A 7.5 kg bench shaker, loaded with up to 4 kg, stands on four of these feet. 12,000 are needed a year.

- The floor panel's underside is 16.1 mm above the bench.
- The foot is carried by a steel M5 stud. Under the panel the stud has a collar 10 mm across and 2 mm thick, then a hexagon 13 mm across flats and 2 mm thick. The foot must not spin on it when it is screwed in by hand.
- At the two front positions a screw head hangs from the panel, 9.5 mm across and 3.7 mm high, with its centre 20 mm from the stud's axis.
- Each foot carries about 28 N. The four together resist a 20 N sideways pull that turns five times a second.
- The bench may be wet with water, soap or 70% ethanol.

The foot has to grip a bench, pass a nearby screw head and stay fixed to its stud. I choose NBR, compression moulded straight onto the stud, so that the rubber closes round the hexagon and can't turn on it.

The screw head comes within 20 - 4.75 = 15.2 mm of the axis. The neck is therefore only 20 mm across, which leaves 5 mm beside the head. Below that the foot flares to 44 mm for a wide stand.

The underside is hollowed 7 mm deep and touches the bench on a ring 4 mm wide. The ring's area is π(22² - 18²) = 503 mm², so 28 N gives a light 0.06 MPa. On a smooth bench the hollow can also hold by suction. 5 mm of rubber remains between hexagon and hollow. The mould parts at the lip, the widest point.

CAD program (OpenSCAD, mm):

```openscad
// Foot.

$fn = 96;

FLOOR_Z = 18;
FLOOR_T = 1.9;
UNDER_Z = FLOOR_Z - FLOOR_T;
FOOT_D = 44;
FOOT_NECK_D = 20;
STUD_COLLAR_H = 2;
eps = 0.01;

lip = FOOT_D / 2;
neck = FOOT_NECK_D / 2;

// Points between a and b on an arc that bulges to the left of a-b, or to the right if r < 0.
function radius_arc(a, b, r, n = 24) =
    let (
        d = b - a,
        l = norm(d),
        left = [-d[1], d[0]] / l,
        c = (a + b) / 2 - sign(r) * sqrt(r * r - l * l / 4) * left,
        start = atan2(a[1] - c[1], a[0] - c[0]),
        sweep = -sign(r) * 2 * asin(l / 2 / abs(r))
    )
    [for (i = [1 : n - 1])
        let (t = start + sweep * i / n)
        c + abs(r) * [cos(t), sin(t)]];

// The stud's collar seats on the bottom panel, and its hexagon is keyed in the rubber.
module foot_stud_pocket() {
    translate([0, 0, -STUD_COLLAR_H - eps])
        cylinder(r = 5, h = STUD_COLLAR_H + 2 * eps);
    translate([0, 0, -STUD_COLLAR_H - 2])
        cylinder(r = 6.5 / cos(30), h = 2, $fn = 6);
}

module foot() {
    difference() {
        rotate_extrude()
            polygon(concat(
                [[neck, -3.5], [neck - 0.2, 0], [0, 0], [0, -9]],
                radius_arc([0, -9], [lip - 4, -UNDER_Z], 27),
                [[lip - 4, -UNDER_Z], [lip, -UNDER_Z], [lip, 1 - UNDER_Z]],
                radius_arc([lip, 1 - UNDER_Z], [neck, -3.5], -26)
            ));
        foot_stud_pocket();
    }
}

foot();
```
